This winding adds the last 11 turns to a primary whose other turns lie deeper in the coil. It carries 0.52 A rms at 60 kHz. Its turns must run the same way round as the deeper ones, from start to finish; reversed, they would cancel 11 of the other 21.

Measure from the coil's axis and the lower flange's upper face. The tape below is 24.1 mm in diameter. An insulating strip fills the first 2 mm of height, and turns may use 2 to 8.5 mm. Core legs stand at radius 13.75 mm wherever y is beyond ±9.5; the sides at ±x are open.

The start comes from a shared pin at x 15.25, y 8.89 through a 4 mm slot centred on +x, and uses the upper half of the joint length, 4.4 to 5.25 mm below datum. The finish, in a sleeve 1.5 mm in diameter, goes to a pin at x 15.25, y 13.97, past the flange in a 2.6 mm groove centred on y 7.6. It crosses the pin rail, whose top is 1.2 mm below datum, and drops through a 1.4 mm notch centred on y 11.43 in the rail's outer edge, at x 17; the sleeve, wider than the notch, ends at its mouth. Its joint takes the whole length, 4.4 to 6.1 mm below datum. Supply 300,000 a year.

One layer is enough. Enamelled copper of 0.4 mm, 0.45 over the enamel, runs at 4.1 A/mm². Eleven turns with one pitch for the climb take 5.4 mm of the 6.5 mm above the strip. The layer builds 0.5 mm and leaves 1.2 mm to the legs.

A single layer ends at the top, while its pin is below. The finish therefore comes back down outside the turns, at y 7.2. There it is in the core's open side and lined up with the groove; under a leg, a sleeved lead would not fit in the 1.2 mm.

The start climbs through the slot near the x axis, crosses the outside of the strip and enters the winding at its lower edge. At the shared pin its turn stays in the upper half of the joint length.

The start enters the turns toward +y, with its end at x 12.3, y 0.8, and the finish leaves them toward +y, so both leads follow the turns the same way round. A start that entered toward -y would need turns that run against the finish, which no single sense of winding gives.

The part in CadQuery (millimetres):

```python
"""Outer primary winding. z = 0 is at the lower end of the finish's pin; the lower flange's upper face is at COIL_Z, 10.2."""

import cadquery as cq
from math import sin, sqrt, tan

HALF_HEIGHT = 10.3
CORE_Z = 4.3
WINDOW_HEIGHT = 11.5
BACK = HALF_HEIGHT - WINDOW_HEIGHT / 2
TUBE_D = 16.5
FLANGE, CHANNEL, CHANNEL_DRAFT = 1.2, 8.8, 0.15  # walls that phenolic fills; the channel narrows toward the slides' parting
RAIL_TOP = 9
FLANGE_Z = CORE_Z + BACK
ROW_SPACING, PITCH, MIDDLE_PITCH = 30.5, 5.08, 7.62
PIN_D = 0.8
ROW_X = ROW_SPACING / 2
INNER_Y, MIDDLE_Y, OUTER_Y = (MIDDLE_PITCH / 2 + k * PITCH for k in range(3))
PRIMARY_PINS = [(ROW_X, INNER_Y), (ROW_X, OUTER_Y)]
LOOP_Z, LOOP_END = 5.8, 4.1  # each lead's turns on its pin, clear of the board; only they are stripped and soldered
TIE_PIN = (ROW_X, MIDDLE_Y)  # joins the two primary sections, and ends with their turns, short of the board
INNER, AUXILIARY, SECONDARY, OUTER = range(4)
LAYERS = [2, 2, 2, 1]  # with one pitch for the climb, a layer is 5.4, 2, 8 and 5.4 wide
WIRE = [0.4, 0.3, 0.6, 0.4]  # bare copper
COVERED = [0.45, 0.34, 0.8, 0.45]  # over the enamel, or the secondary's triple insulation
BULK, TAPE = 1.1, 0.1  # a wound layer stands a tenth higher than its wire
MARGIN = 2  # barrier tape that keeps the outer primary over 6.3 from the secondary's pins
BUILDS = [BULK * layers * d for layers, d in zip(LAYERS, COVERED)]
LAYER_R = [TUBE_D / 2 + sum(BUILDS[:k]) + k * TAPE for k in range(4)]
COIL_R = LAYER_R[OUTER] + BUILDS[OUTER]
COIL_Z, COIL_WIDTH = FLANGE_Z + FLANGE + CHANNEL_DRAFT, CHANNEL - 2 * CHANNEL_DRAFT
COIL_TOP = COIL_Z + COIL_WIDTH
THICK_SLEEVE = (1.5, 1)
RUN_IN = 2.5
ROOT = 0.6
ROOT_Z, TIE_SPLIT = COIL_Z + ROOT, (LOOP_Z + LOOP_END) / 2
THICK_Z = RAIL_TOP + THICK_SLEEVE[0] / 2
TIE_X, TIE_Y = COIL_R + WIRE[OUTER] / 2, -0.4  # where the outer primary's start crosses the margin
RETURN_R, RETURN_Y = COIL_R + THICK_SLEEVE[0] / 2, 7.2  # where its finish comes down
RETURN_X = sqrt(RETURN_R**2 - RETURN_Y**2)
# The start enters the turns toward +y, and the finish leaves them toward +y: one sense of winding
OUTER_TIE = [(12.3, 0.8, ROOT_Z + MARGIN), (TIE_X, TIE_Y, ROOT_Z + MARGIN), (TIE_X, TIE_Y, LOOP_Z), (13.4, 1.2, LOOP_Z)], [0.5, 0.8, 1, 1.5], 40
PRIMARY_FINISH = [(RETURN_X, 5, COIL_TOP - ROOT), (RETURN_X, RETURN_Y, COIL_TOP - ROOT), (RETURN_X, RETURN_Y, THICK_Z), (17.9, 10.9, 10.1)], [0.8, 1, 1.3, 0.9], 105


def rounded(points, bends):
    """The edges of an open polyline in space, each inner corner rounded to its own radius."""
    edges = []
    start = points[0]
    for before, corner, after, radius in zip(points, points[1:], points[2:], bends):
        back, ahead = (before - corner).normalized(), (after - corner).normalized()
        half = back.getAngle(ahead) / 2
        setback = radius / tan(half)
        arc_start, arc_end = corner + back * setback, corner + ahead * setback
        middle = corner + (back + ahead).normalized() * (radius / sin(half) - radius)
        edges.append(cq.Edge.makeLine(start, arc_start))
        edges.append(cq.Edge.makeThreePointArc(arc_start, middle, arc_end))
        start = arc_end
    edges.append(cq.Edge.makeLine(start, points[-1]))
    return edges


def lead(way, pin, wire, top=LOOP_Z, end=LOOP_END):
    """The centre line of a lead: along its way, then down round its pin."""
    corners, bends, heading = way
    helix = cq.Wire.makeHelix(1.1 * wire, top - end - wire, (PIN_D + wire) / 2 - 0.01, dir=cq.Vector(0, 0, -1), lefthand=True)
    loop = helix.moved(cq.Location(cq.Vector(*pin, top - wire / 2), cq.Vector(0, 0, 1), heading + 90)).Edges()[0]
    loop_start = loop.startPoint()
    points = [cq.Vector(*p) for p in corners] + [loop_start - loop.tangentAt(0) * RUN_IN, loop_start]
    return cq.Wire.assembleEdges(rounded(points, bends) + [loop])


def swept(way, path, d):
    start, following = (cq.Vector(*p) for p in way[0][:2])
    section = cq.Workplane(cq.Plane(origin=start, normal=following - start))
    return section.circle(d / 2).sweep(path, transition="transformed")


outer_tie = lead(OUTER_TIE, TIE_PIN, WIRE[OUTER], end=TIE_SPLIT)
primary_finish = lead(PRIMARY_FINISH, PRIMARY_PINS[1], WIRE[OUTER])
r = LAYER_R[OUTER]
build = BUILDS[OUTER]
z = COIL_Z + MARGIN
top = COIL_TOP
wires = [swept(way, path, WIRE[OUTER]) for way, path in ((OUTER_TIE, outer_tie), (PRIMARY_FINISH, primary_finish))]

result = cq.Workplane("XY").workplane(offset=z).circle(r + build).circle(r).extrude(top - z)
for wire in wires:
    result = result.union(wire)
```
